An 18 kg gearmotor drives a shredder from a welded steel stand on the machine's table. The stand has four upright legs; please design the leg, 20 a year.

Heights are from the table. At the bottom each leg is welded to a steel foot plate whose top is at 4.8 mm. At the top it is welded under a frame of 40 mm square tube whose underside is at 158 mm. Front and rear legs are 150 mm apart between centres.

In a jam the gearmotor twists the stand with 165 N m across that distance, in either direction. The stand's own weight and the motor's add 60 N per leg. Welding closes both ends.

The twist becomes a push on one pair of legs and a pull on the other: 165 N m / 0.15 m = 1100 N per pair. The motor is bolted nearer one end of the stand, so the two legs of a pair don't share this evenly. Even if one leg took it all, that would be 1160 N with the weight, on 225 mm² of tube, or 5.2 MPa, so strength does not choose the section.

The weld does. A 40 mm square tube meets the frame's corner flush on both outer sides, and its 1.5 mm wall is still easy to weld. It is sawn square to 153.2 mm, the distance between foot plate and frame.

Both ends are sealed in welding, and hot air trapped inside would blow through the last seam. A 3.3 mm vent in one face, 40 mm above the foot, lets it out.

S235 matches the rest of the stand, which is powder coated as one piece.

The model, in build123d:

```python
"""Stand leg. z = 0 is the top of the foot plate, 4.76 above the table; DECK_Z (the table) and STAND_Z (the frame's top) are heights from the floor."""

from build123d import *

RIGHT = (1, 0, 0)
BACK = (0, 1, 0)
UP = (0, 0, 1)
HIGH = (Align.CENTER, Align.CENTER, Align.MAX)
SHEET_PILOT = 3.3
DECK_Z = 640
TUBE = 40
TUBE_WALL = 1.5
TUBE_R = 3
STAND_Z = 838
STAND_FOOT_T = 4.76
STAND_LEG = STAND_Z - TUBE - DECK_Z - STAND_FOOT_T


def at(point, up=UP, across=None):
    """A place whose Z points along up and whose X points along across."""
    across = across or (BACK if abs(Vector(up).X) > 0.9 else RIGHT)
    return Plane(origin=point, x_dir=across, z_dir=up).location


def drill(places, d, depth):
    with Locations(*places):
        Cylinder(d / 2, depth, align=HIGH, mode=Mode.SUBTRACT)


def tube(w, h, z0, z1, wall=TUBE_WALL):
    with BuildSketch(Plane.XY.offset(z0)) as section:
        RectangleRounded(w, h, TUBE_R)
        RectangleRounded(w - 2 * wall, h - 2 * wall, TUBE_R - wall, mode=Mode.SUBTRACT)
    extrude(section.sketch, z1 - z0)


with BuildPart() as leg:
    tube(TUBE, TUBE, 0, STAND_LEG)
    drill([at((TUBE / 2, 0, TUBE), RIGHT)], SHEET_PILOT, TUBE_WALL)  # vent for welding

result = leg.part
```
